- Joins the motor end of an electric leg to its tube, houses the screw's bearings and surrounds the coupling. Heights run from its lower end.
- Motor plate: recess Ø76 × 3 mm; six M6 screws from below on Ø62, at 0, 45, 135, 180, 225 and 315°.
- Coupling: Ø44, up to height 50. Its upper M5 clamp screw, at height 41 and 15 mm off the axis, must be tightened after assembly. The screw's line leaves the neck at 90° and is 23° off radial there.
- Two bearings, Ø47 and 28 mm long together, with an Ø32 × 9 locknut below.
- Above them: a 1 mm shim, then a retainer that reaches 4 mm in, held by four M5 on Ø57.
- Tube: 84 mm square, face at height 95, four M8 on a 64 mm square.
- Load: 14 kN through the leg, 6.7 kN through the bearings.
- Water may drip on it. 60 a year.

One piece does two jobs here, lantern and end cap, so the bearing seat and the motor's centring share one axis. It is turned from C45 bar; only the square and the slots are milled.

Counting down from the tube's face, 4 + 1 + 28 mm puts the bearings' shoulder at height 62. The shoulder is a lip 6 mm thick with a 41 mm bore, which passes the locknut. Under 6.7 kN it sees 6,700 / (π × 47 × 6) = 8 MPa in shear.

Below, the wall is 14 mm, from a 48 mm bore round the coupling to Ø75.95 in the recess. Two opposite slots, 14 × 46 mm, run aslant in line with the clamp screw, so a straight driver reaches it. They open between the M6 holes. Slots and holes together leave about 2,100 mm², or 7 MPa at 14 kN.

The square cap is 33 mm thick: the full bearing seat fits inside it, with the M8 holes outside.

CAD program (CadQuery, mm):

```python
"""Neck. Coupling lantern and rear cap in one; through either slot a straight driver reaches the coupling's upper screw.

Here z runs from the leg's lower pin: the neck's lower end, height 0 in the brief, is at z = 328.
"""

from math import cos, hypot, radians, sin
import cadquery as cq

METRIC = {
    4: dict(pitch=0.7, core=3.3, clear=4.5, head=7, key=3, bore=8),
    5: dict(pitch=0.8, core=4.2, clear=5.5, head=8.5, key=4, bore=9.5),
    6: dict(pitch=1, core=5, clear=6.6, head=10, key=5, bore=11),
    8: dict(pitch=1.25, core=6.8, clear=9, head=13, key=6, bore=15),
    10: dict(pitch=1.5, core=8.5, clear=11, head=16, key=8, bore=18),
    12: dict(pitch=1.75, core=10.2, clear=13.5, head=18, key=10, bore=20),
}
EDGE = 0.6  # lead-in on turned edges
PILOT = 0.05  # play of a centring spigot
CAP_TAP = 14
HUB_SCREW = dict(size=5, length=16, out=15, seat=4, slit=1.5)  # across each hub's slit: so far from the axis, its head so far from the slit
NECK_SINK = 3
NECK_CIRCLE = 62
NECK_TAP = 14
NECK_ANGLES = (0, 45, 135, 180, 225, 315)  # clear of the slots
COLLAR_TOP = 331
NECK_D, NECK_BORE, NECK_TOP, NECK_LIP = 76, 48, 390, (41, 6)
NECK_Z = COLLAR_TOP - NECK_SINK
NECK_SLOT_W, NECK_SLOT_Z = 14, (334, 380)
NECK_SLOT_TURN = -23  # each slot opens in the middle of its side, and runs aslant, in line with the coupling's screw
THRUST = dict(d=20, od=47, b=14, ball=7.5, shim_bore=37)  # 7204
TUBE_W = 84
TUBE_CORNER = 110
TUBE_PITCH = 64
TUBE_Z = 423
RETAINER_CIRCLE = 57


def ring_of(circle, count, start=0):
    """Places on a bolt circle."""
    return polar(circle, [start + 360 * k / count for k in range(count)])


def polar(circle, angles):
    return [(circle / 2 * cos(radians(a)), circle / 2 * sin(radians(a))) for a in angles]


def tapped(body, face, points, size, depth):
    """A thread at its major diameter; a blind one is drilled three pitches deeper."""
    thread = METRIC[size]
    for d, deep in ((size, depth), (thread["core"], depth + 3 * thread["pitch"])):
        body = body.faces(face).workplane(origin=(0, 0, 0)).pushPoints(points).hole(d, deep)
    return body


def chamfered(section):
    """Points (diameter, z) of a turned section; a third number on a point breaks that corner."""
    points = []
    for k, (d, z, *cut) in enumerate(section):
        if not cut:
            points.append((d, z))
            continue
        for other in (section[k - 1], section[(k + 1) % len(section)]):
            share = cut[0] / hypot((other[0] - d) / 2, other[1] - z)
            points.append((d + (other[0] - d) * share, z + (other[1] - z) * share))
    return points


def half_section(section):
    return cq.Workplane("XZ").polyline([(d / 2, z) for d, z in chamfered(section)]).close()


NECK_HOLES = polar(NECK_CIRCLE, NECK_ANGLES)
RETAINER_HOLES = ring_of(RETAINER_CIRCLE, 4)
NECK_SECTION = [(NECK_BORE, NECK_Z, EDGE), (NECK_D - PILOT, NECK_Z, EDGE), (NECK_D - PILOT, NECK_TOP), (TUBE_CORNER, NECK_TOP), (TUBE_CORNER, TUBE_Z), (THRUST["od"], TUBE_Z, EDGE),
                (THRUST["od"], NECK_TOP), (NECK_LIP[0], NECK_TOP), (NECK_LIP[0], NECK_TOP - NECK_LIP[1]), (NECK_BORE, NECK_TOP - NECK_LIP[1])]

neck = (
    half_section(NECK_SECTION)
    .revolve(360, (0, 0, 0), (0, 1, 0))
    .intersect(cq.Workplane("XY").box(TUBE_W, TUBE_W, TUBE_Z, centered=(True, True, False)))
)

for side in (1, -1):
    slot = (
        cq.Workplane(cq.Plane(origin=(-side * HUB_SCREW["out"], 0, sum(NECK_SLOT_Z) / 2), xDir=(0, 0, 1), normal=(0, side, 0)))
        .slot2D(NECK_SLOT_Z[1] - NECK_SLOT_Z[0], NECK_SLOT_W)
        .extrude(NECK_D / 2)
        .rotate((0, 0, 0), (0, 0, 1), NECK_SLOT_TURN)
    )
    neck = neck.cut(slot)

neck = (
    neck.faces(">Z").workplane(origin=(0, 0, 0))
    .rarray(TUBE_PITCH, TUBE_PITCH, 2, 2)
    .hole(METRIC[8]["clear"], TUBE_Z - NECK_TOP)
)
neck = tapped(neck, ">Z", RETAINER_HOLES, 5, CAP_TAP)
neck = tapped(neck, "<Z", NECK_HOLES, 6, NECK_TAP)

result = neck
```
